- Swings in an arm or in the platform of a delta robot and carries two forks, to which a pair of rods is pinned.
- Datum: the shaft's middle; everything is the same both ways.
- Bearings: 12 x 24 x 6 mm angular contact, with inner rings from 24 to 30 mm out. They take thrust both ways.
- At the platform, seals for a 14 mm shaft rub from 11 to 14 mm out.
- Forks: each bears on the inner ring's outer face and has a square pocket, 10 mm across and 3 mm deep, with R1.5 corners. The two forks must be adjustable into one plane before they are tightened.
- Fork screws: M6 x 25, 10.9, along the shaft, tightened to 14 N m; their tips end 12.3 mm from the middle.
- Worst load: 1.7 kN across the shaft, 50 mm out, on one side.
- Dusty hall. 900 a year.

The overhung rod bends the shaft just outside the bearing's shoulder, by at most 1.7 kN x 25 mm = 42 N m. The section there is 11.6 mm outside with a 6.6 mm hole, which gives at most 310 MPa. The load reverses at every pick, and aluminium would tire at that stress. Quenched and tempered 42CrMo4 yields at more than twice this, but fatigue decides: it bears about 500 MPa reversed when smooth, and only about 200 MPa at the relief groove's 0.4 mm root under nickel. The journal alone would tire too, so the clamped bearing ring must share the bending, as worked out at the end. The shaft is turned, its squares are milled, and it is nickel-plated against rust.

The body is 14 mm for the seals, and its ends 24 mm out are the bearings' shoulders. A relief groove 0.2 mm deep lets the rings sit flat on them.

Each end has a square of 9.94 mm. The 0.06 mm of play lets the forks be laid in one plane. The ends stop 0.2 mm short of the pocket's floor, so the fork clamps on the ring and not on the shaft.

The screw runs free for the first 10 mm and grips only behind the shoulder, with 10.5 mm of thread. Its pull, about 14 N m / (0.2 x 6 mm) = 11.7 kN, therefore doesn't stretch the grooved journal. Through the fork it presses the bearing's ring onto the shoulder, from 12.6 to 14 mm across, with 400 MPa. Bending takes off about 200 MPa at the rim, so the joint stays shut, and ring and journal bend as one section of 1440 mm4. The groove then sees 42 N m x 5.8 mm / 1440 mm4 = 170 MPa. That lasts, but only while the screws keep their full pull.

CAD program (CadQuery, mm):

```python
"""Cross shaft. Along z. A square at each end takes a fork; the two are laid in one plane, within the squares' play, before their screws are tightened."""

from math import radians, tan
import cadquery as cq

PITCH = {3: 0.5, 4: 0.7, 5: 0.8, 6: 1, 10: 1.5}
TAP_DRILL = {3: 2.5, 4: 3.3, 5: 4.2, 6: 5, 10: 8.5}
CLEARANCE = {3: 3.4, 4: 4.5, 5: 5.5, 6: 6.6}
DRILL_POINT = 140
LEAD_IN = 0.5
ARM_TUBE_D = 60
CROSS_BEARING = (12, 24, 6)
CROSS_D = 14
CROSS_RELIEF_R, CROSS_RELIEF_DEPTH, CROSS_RELIEF_L, CROSS_RELIEF_ANGLE = 0.4, 0.2, 2, 15  # DIN 509 E
CROSS_SQUARE, CROSS_SQUARE_PLAY, CROSS_SQUARE_L = 10, 0.06, 3
FORK_SCREW = 6
CROSS_FREE_L, CROSS_THREAD = 10, 23  # from the shaft's end; the screw runs free through the journal, and holds behind the shoulder
CROSS_OUTER_Y = ARM_TUBE_D / 2  # the bearings' outer faces
CROSS_INNER_Y = CROSS_OUTER_Y - CROSS_BEARING[2]
CROSS_END_Y = CROSS_OUTER_Y + CROSS_SQUARE_L - 0.2


def half_section(points):
    """The outline that is revolved about Z, from its (diameter, z) corners."""
    return cq.Workplane("XZ").polyline([(d / 2, z) for d, z in points]).close()


def point_length(d):
    return d / 2 / tan(radians(DRILL_POINT / 2))


def tap_drill_depth(size, thread):
    return thread + 4 * PITCH[size]


def drilled(*steps):
    """A hole down from the XY plane in (diameter, depth) steps, with the drill's point."""
    last, bottom = steps[-1]
    corners, top = [(0, 0)], 0
    for d, depth in steps:
        corners += [(d, -top), (d, -depth)]
        top = depth
    corners.append((0, -bottom - point_length(last)))
    return half_section(corners).revolve(360, (0, 0, 0), (0, 1, 0))


def tapped(size, thread):
    """A blind metric thread with its tap drill's hole."""
    return drilled((size, thread), (TAP_DRILL[size], tap_drill_depth(size, thread)))


CROSS_RELIEF_D, CROSS_RELIEF_RAMP = CROSS_BEARING[0] - 2 * CROSS_RELIEF_DEPTH, CROSS_RELIEF_DEPTH / tan(radians(CROSS_RELIEF_ANGLE))

journal, relief_end = CROSS_BEARING[0], CROSS_INNER_Y + CROSS_RELIEF_L
square = CROSS_SQUARE - CROSS_SQUARE_PLAY

around_square = (
    cq.Workplane("XY", origin=(0, 0, CROSS_END_Y))
    .circle(CROSS_D)
    .rect(square, square)
    .extrude(-CROSS_SQUARE_L)
)

shaft = (
    half_section([
        (0, 0), (CROSS_D, 0), (CROSS_D, CROSS_INNER_Y), (CROSS_RELIEF_D, CROSS_INNER_Y), (CROSS_RELIEF_D, relief_end - CROSS_RELIEF_RAMP),
        (journal, relief_end), (journal, CROSS_END_Y), (0, CROSS_END_Y)])
    .revolve(360, (0, 0, 0), (0, 1, 0))
    .edges(cq.selectors.RadiusNthSelector(0)).edges("<Z").fillet(CROSS_RELIEF_R)
    .faces(">Z").edges().chamfer(LEAD_IN)
    .cut(around_square)
    .cut(drilled((CLEARANCE[FORK_SCREW], CROSS_FREE_L)).translate((0, 0, CROSS_END_Y)))
    .cut(tapped(FORK_SCREW, CROSS_THREAD).translate((0, 0, CROSS_END_Y)))
    .mirror("XY", union=True)
)

result = shaft
```
